Design a folding propeller blade for a survey drone, for the rotors that turn clockwise seen from above. Three blades make a 15 inch rotor, which should give 24 N at 6,200 rpm. Each blade swings on a vertical 6 mm post, 24.5 mm from the rotor's axis, between two washers 4.5 mm apart and 11 mm across. One washer lies on an O-ring on the hub, which gives with the root's thickness and presses on it with about 70 N; the other bears on the cap that is screwed to the post's end. Spin pulls it outward with about 450 N. It must fold by hand and straighten by itself. We use 720 a year, and the three blades of a rotor have to match closely in weight.

Matching weight and a twisted shape in these numbers call for a mould. Glass-filled nylon, PA6-GF30, is stiff and tough enough for a blade that gets knocked.

The root is a flat tongue, 13 mm wide and 4.5 mm thick, with a 6.25 mm hole that turns freely on the post. Beside the hole (13 − 6.25) × 4.5 = 30 mm² remain, so 450 N pulls with 15 MPa.

From there the blade twists from 22° near the root to 7° at the tip, which keeps the pitch at about 6 to 7.5 inches over most of its length. The chord is widest, about 35 mm, close in and narrows to 13 mm at the tip, 165 mm from the post. The section thins outward too, which keeps mass, and so the pull, down. The trailing edge is kept at about 0.7 mm so that the mould fills.

The part in CadQuery (millimetres):

```python
"""Blade CW, along x from its post's axis, 24.5 from the rotor's. z = 0 is the middle of the root's thickness, and the blade lifts toward +z."""

import math
import cadquery as cq

BLADE_PLAY, ROOT_T, ROOT_W, ROOT_L = 0.25, 4.5, 13, 25
BLADE_PIN_D = 6  # a post of the hub, with the cap screwed down on it; a blade's 450 N bend it with 100 MPa even without the cap
TRAILING_T, CAMBER = 0.7, 0.7
BLADE_ROWS = [(9, -5.6, 5.6, 4, 2.4), (15, -7.5, 8.8, 12, 2.9), (21, -10.3, 11.3, 17.5, 3.2), (27, -14, 12.6, 20.5, 3.4), (33, -17.8, 13, 22, 3.4),
              (39, -19.5, 13, 22, 3.4), (45, -19.4, 12.7, 21.5, 3.3), (99, -13.6, 9.9, 13, 2.5), (165, -6.5, 6.5, 7, 1.5)]
BLADE_STEP = 6


def aerofoil(trailing, leading, pitch, thick, hand):
    """Points of one blade section, from the trailing edge over the back, round the nose and home along the face."""
    def point(u, share):
        y = leading + (trailing - leading) * u
        swell = 2.6 * math.sqrt(u) * (1 - u)
        edge = math.copysign(TRAILING_T / 2, share) * math.sqrt(u)
        return hand * y, y * math.tan(math.radians(pitch)) + share * (thick - 0.6 * TRAILING_T) * swell + edge
    stations = [(k / 6) ** 2 for k in range(6, 0, -1)]
    return [*(point(u, CAMBER) for u in stations), point(0, 1), *(point(u, CAMBER - 1) for u in stations[::-1])]


def blade_stations():
    """The blade's rows at even steps."""
    rows = [BLADE_ROWS[0]]
    for a, b in zip(BLADE_ROWS, BLADE_ROWS[1:]):
        count = (b[0] - a[0]) // BLADE_STEP
        rows += [tuple(u + (v - u) * k / count for u, v in zip(a, b)) for k in range(1, count + 1)]
    return rows


def blade_section(x, *row):
    points = [cq.Vector(x, y, z) for y, z in aerofoil(*row)]
    return cq.Wire.assembleEdges([cq.Edge.makeSpline(points, parameters=list(range(len(points)))), cq.Edge.makeLine(points[-1], points[0])])


hand = -1

blade = cq.Solid.makeLoft([blade_section(*row, hand) for row in blade_stations()])

result = (
    cq.Workplane("XY", origin=(0, 0, -ROOT_T / 2))
    .moveTo((ROOT_L - ROOT_W / 2) / 2, 0)
    .slot2D(ROOT_L + ROOT_W / 2, ROOT_W)
    .moveTo(0, 0)
    .circle((BLADE_PIN_D + BLADE_PLAY) / 2)
    .extrude(ROOT_T)
    .union(cq.Workplane(obj=blade))
)
```
